The front shell of a floor robot, which is also its bumper. Datum: floor under the axle's middle; angles from straight ahead; z up, in mm.

- It swings about a cross axis 60 ahead at z 858: 2° inward in a bump, 65° up for service.
- Two brackets inside carry it, at 50° to each side, with flat faces 439 from the datum: six M5 screws each, 44 apart across, at z 320, 432 and 544. A side sensor looks out at z 622.
- Laser scanner: needs a clear view from z 114 to 154, all round the front.
- Ultrasonic sensors, 25 thread: six at z 546, at 12.5°, 37.5° and 62.5°; two at z 200, 37.5°, looking 14° up.
- Downward drop sensors at 45.8°, z 55. Beacon on the crown.
- Behind it stands an arch, 824 wide, top at z 854.
- Daily knocks, wet floors. 150 a year; tooling must stay cheap.

At 150 a year a cheap forming tool wins over an injection mould. I draw one 8 mm ABS sheet over a raised tool, which also keeps the inside true, where brackets and strips sit. Drawing stretches it from about 0.7 m² to 1.4 m², counting the bottom that is trimmed off, so the wall comes out at about 4 mm on average; a 4 mm sheet would leave only 2 mm. The flanks thin most, so their wall is to be measured on the first hood. ABS takes knocks and is coloured through.

The front is a 445 mm radius that runs into the crown over a 222 mm shoulder. The flanks have 2° of draft. The rear edge rolls outward into a lip, which stiffens it around the arch.

Flat pads at 50° seat the brackets, and the openings for the side windows are routed through them. Dimples give the upper ultrasonic sensors flat seats, and small mounds tilt the lower two. Pods bulge 18 mm outward so that the drop sensors can look down from inside.

The scanner slot is routed from z 110 to 161, 4 mm below and 7 mm above the view it needs. It leaves a bumper ring from z 45 to 110 in the same sheet. That ring is soft on its own, so rows of 5.5 mm holes along the slot take backing strips.

The model, in CadQuery:

```python
"""Hood."""

import math
import cadquery as cq


def sin(degrees):
    return math.sin(math.radians(degrees))


def cos(degrees):
    return math.cos(math.radians(degrees))


def tan(degrees):
    return math.tan(math.radians(degrees))


SIDES = (-1, 1)  # right, left
CLEAR = {3: 3.4, 4: 4.5, 5: 5.5, 6: 6.6, 8: 9}  # clearance holes, ISO 273 medium
FAR = 1200  # longer than anything here: for cuts that go right through
HOOD_R, HOOD_TOP, HOOD_LOW, HOOD_SHOULDER, HOOD_HALF, HOOD_BACK = 445, 873, 45, 222, 420, -53
HOOD_WALL = 4
HOOD_DRAFT, CROWN_FALL = 2, 2.5
LIP_TOP, LIP_DEEP, LIP_OUT, LIP_RAMP, LIP_ROUND, LIP_CENTRE = 877, 10, 6, 45, 10, (208, 643)  # LIP_RAMP in degrees
SLOT_LOW, SLOT_TOP, SLOT_END, SLOT_ROUND = 110, 161, -98, 4
SONAR_Z, SONAR_ANGLES = 546, (-62.5, -37.5, -12.5, 12.5, 37.5, 62.5)
LOW_SONAR_Z, LOW_SONAR_ANGLE, LOW_SONAR_TILT = 200, 37.5, 14
SONAR_HOLE, SONAR_SEAT, SONAR_SINK, DIMPLE_SLOPE = 25.5, 20, 5, 22
PAD_ANGLE, PAD_SINK, PAD_LOW, PAD_TOP = 50, 2, 285, 720
PAD_SCREW_X, PAD_SCREW_Z = 22, (320, 432, 544)
WINDOW_Z = 622
WINDOW_W = 32
WINDOW_H = 56
WINDOW_ROUND = 6
WINDOW_X = (HOOD_R - PAD_SINK - HOOD_WALL / 2) * sin(PAD_ANGLE)
POD_ANGLE, POD_OUT, POD_HALF, POD_TOP, POD_FRONT_SLOPE, POD_BACK_SLOPE = 47.5, 18, 33, 76, 50, 38
POD_SCREWS = ((-26, 55), (-2, 55))  # from the pod's middle toward the rear, and up
RING_SCREW_Z = (85, 179)
RING_SCREW_ANGLES = ((-60, -30, -15, 0, 15, 30, 60), (-60, -45, -30, -15, 0, 15, 30, 45, 60))
TIE_Y = -88
CLIP_SPOTS = ((0, 663), (-65, 663), (65, 663), (-68, 438), (68, 438))  # angle, height
BEACON_Y, BEACON_SCREW_Y, BEACON_LEAD_HOLE = -125, 28, 12


def facing(angle, z, radius=HOOD_R, tilt=0):
    """A place on an upright cylinder about the origin, so many degrees left of straight ahead: z outward, y up."""
    return cq.Location((0, 0, 0), (0, 0, 1), angle) * cq.Location((0, -radius, z), (1, 0, 0), 90 - tilt)


def outline(*corners):
    """A polygon through corners (x, y) or (x, y, radius), as a sketch."""
    points = [c[:2] for c in corners]
    sketch = cq.Sketch().polygon(points + points[:1])
    for x, y, radius in (c for c in corners if len(c) > 2):
        sketch = sketch.vertices(cq.selectors.NearestToPointSelector((x, y, 0))).fillet(radius).reset()
    return sketch


def portal(y, half, low, top, centre, kink):
    """The body from the front: upright flanks, round shoulders about centre, and a flat top; open below."""
    shoulder = top - centre[1]
    rise = math.degrees(math.acos((half - kink - centre[0]) / (shoulder - kink)))
    kink_z = centre[1] + (shoulder - kink) * sin(rise)
    x, z = centre[0] + shoulder * cos(rise), centre[1] + shoulder * sin(rise)
    return (
        cq.Workplane("XZ", origin=(0, y, 0))
        .moveTo(half, low)
        .lineTo(half, kink_z)
        .tangentArcPoint((x, z), relative=False)
        .tangentArcPoint((centre[0], top), relative=False)
        .lineTo(-centre[0], top)
        .tangentArcPoint((-x, z), relative=False)
        .tangentArcPoint((-half, kink_z), relative=False)
        .lineTo(-half, low)
    )


def sonar_places():
    high = [facing(angle, SONAR_Z, HOOD_R - SONAR_SINK) for angle in SONAR_ANGLES]
    return high + [facing(side * LOW_SONAR_ANGLE, LOW_SONAR_Z, HOOD_R - 1, LOW_SONAR_TILT) for side in SIDES]


def pad_place(side, z=0, inset=0):
    return facing(side * PAD_ANGLE, z, HOOD_R - PAD_SINK - inset)


def pod_place(side, z=0):
    return facing(side * POD_ANGLE, z, HOOD_R + POD_OUT)


def ring_screw_places():
    return [facing(angle, z) for z, angles in zip(RING_SCREW_Z, RING_SCREW_ANGLES) for angle in angles]


def tie_place(side, z):
    x = HOOD_HALF - (HOOD_BACK - TIE_Y) * tan(HOOD_DRAFT)
    turn = cq.Location((side * x, TIE_Y, z), (0, 0, 1), side * (90 - HOOD_DRAFT))
    return turn * cq.Location((0, 0, 0), (1, 0, 0), 90)


def crown_z(radius):
    return HOOD_TOP - radius * tan(CROWN_FALL)


def beacon_place():
    return cq.Location((0, BEACON_Y, crown_z(-BEACON_Y)), (1, 0, 0), CROWN_FALL)


def clip_places():
    """Where the five screws of the sensor harness's clips stand; the upper three are on the shoulder."""
    places = []
    for angle, z in CLIP_SPOTS:
        rise = math.degrees(math.asin(max(z - crown_z(HOOD_R) + HOOD_SHOULDER * tan(45 - CROWN_FALL / 2), 0) / HOOD_SHOULDER))
        places.append(facing(angle, z, HOOD_R - HOOD_SHOULDER * (1 - cos(rise)), rise))
    return places


def pod_form(side, inset, low):
    """A pod about its outer face; its rear flank is flat enough to leave the tool."""
    deep, wires = POD_OUT + 12, []
    for depth in (inset, deep):
        front, back, top = ((depth - inset / cos(slope)) / tan(slope) for slope in (POD_FRONT_SLOPE, POD_BACK_SLOPE, 45))
        x0, x1 = sorted((-side * (POD_HALF + front), side * (POD_HALF + back)))
        y0, y1 = low - 20, POD_TOP + top
        corners = [cq.Vector(x, y, -depth) for x, y in ((x0, y0), (x1, y0), (x1, y1), (x0, y1))]
        wires.append(cq.Wire.makePolygon(corners, close=True))
    return (
        cq.Workplane(obj=cq.Solid.makeLoft(wires, True))
        .edges()
        .filter(lambda e: e.Center().z > -deep + 0.1 and e.Center().y > low - 19)
        .fillet(8 - inset)
    )


def hood_form(inset, low=HOOD_LOW, back=HOOD_BACK):
    """The hood as a solid, so far inside its outer face."""
    half, lean = HOOD_HALF - inset, tan(HOOD_DRAFT)
    seat = SONAR_SEAT + inset * tan(DIMPLE_SLOPE / 2)

    ridge, edge, root = HOOD_BACK - LIP_DEEP + inset * tan(LIP_RAMP / 2), half + LIP_OUT, HOOD_HALF - 2 * LIP_OUT
    toe = ridge - (edge - root) / tan(LIP_RAMP)
    core = (back, root, low - 30, LIP_TOP - 3 * LIP_OUT, LIP_CENTRE, 28)
    lip = (
        cq.Workplane(origin=(0, 0, low - 30))
        .placeSketch(outline((root, toe), (edge, ridge, LIP_ROUND - inset), (edge + (back - ridge) * lean, back), (root, back)))
        .sweep(portal(*core))
        .union(portal(*core).close().extrude(back - toe))
    )

    radius = HOOD_R - inset
    flanks = (
        cq.Workplane()
        .polyline([(-half, HOOD_BACK), (-half + FAR * lean, HOOD_BACK - FAR), (half - FAR * lean, HOOD_BACK - FAR), (half, HOOD_BACK)])
        .close()
        .extrude(FAR)
    )
    hood = (
        cq.Workplane("XZ")
        .placeSketch(outline((0, low), (radius, low), (radius, crown_z(radius) - inset, HOOD_SHOULDER - inset), (0, crown_z(0) - inset)))
        .revolve(180, (0, 0, 0), (0, -1, 0))
        .intersect(flanks)
        .union(lip)
    )

    # flat pad under the window and its six screws
    pad = (
        cq.Workplane("YZ", origin=(-60, 0, 0))
        .polyline([(PAD_LOW, 0), (PAD_LOW - 40, 10), (PAD_TOP, 10), (PAD_TOP, 0)])
        .close()
        .extrude(120)
    )
    for side in SIDES:
        hood = hood.union(cq.Workplane(obj=pod_form(side, inset, low).val().moved(pod_place(side))))
        hood = hood.cut(cq.Workplane(obj=pad.val().moved(pad_place(side, 0, inset))))

    # the low sonars look upward from a mound
    mound = SONAR_SEAT + 3 - inset * tan(20)
    mound_cone = cq.Solid.makeCone(mound + 14, mound, 12, cq.Vector(0, 0, -inset - 12))
    for place in sonar_places()[len(SONAR_ANGLES):]:
        hood = hood.union(cq.Workplane(obj=mound_cone.moved(place)))
    dimple = cq.Solid.makeCone(seat, seat + 20 / tan(DIMPLE_SLOPE), 20, cq.Vector(0, 0, -inset))
    for place in sonar_places():
        hood = hood.cut(cq.Workplane(obj=dimple.moved(place)))

    return hood.cut(cq.Workplane(origin=(0, 0, low)).rect(2 * FAR, 2 * FAR).extrude(-FAR))


def pins(places, diameter, length):
    """Cylinders centred on places, to cut holes with."""
    return cq.Workplane().pushPoints(places).cylinder(length, diameter / 2)


hood = hood_form(0).cut(hood_form(HOOD_WALL, HOOD_LOW - 10, HOOD_BACK + 10))

# scanner slot
slot = (
    cq.Workplane(origin=(0, (SLOT_END - FAR) / 2, (SLOT_LOW + SLOT_TOP) / 2))
    .box(2 * FAR, FAR + SLOT_END, SLOT_TOP - SLOT_LOW)
    .edges("|X")
    .fillet(SLOT_ROUND)
)
hood = hood.cut(slot)

# windows, routed from the front
windows = (
    cq.Workplane("XZ")
    .pushPoints([(-WINDOW_X, WINDOW_Z), (WINDOW_X, WINDOW_Z)])
    .rect(WINDOW_W, WINDOW_H)
    .extrude(HOOD_R)
    .edges("|Y")
    .fillet(WINDOW_ROUND)
)
hood = hood.cut(windows)

hood = hood.cut(pins(sonar_places(), SONAR_HOLE, 24))

pads = [pad_place(side, z) * cq.Location((way * PAD_SCREW_X, 0, 0)) for side in SIDES for z in PAD_SCREW_Z for way in SIDES]
ties = [tie_place(side, z) for side in SIDES for z in RING_SCREW_Z]
hood = hood.cut(pins(pads + ring_screw_places() + clip_places() + ties, CLEAR[5], 16))

pod_screws = [pod_place(side, z) * cq.Location((side * x, 0, 0)) for side in SIDES for x, z in POD_SCREWS]
hood = hood.cut(pins(pod_screws, CLEAR[3], 12))

beacon_screws = [beacon_place() * cq.Location((0, way * BEACON_SCREW_Y, 0)) for way in SIDES]
hood = hood.cut(pins([beacon_place()], BEACON_LEAD_HOLE, 16)).cut(pins(beacon_screws, CLEAR[4], 16))

result = hood
```
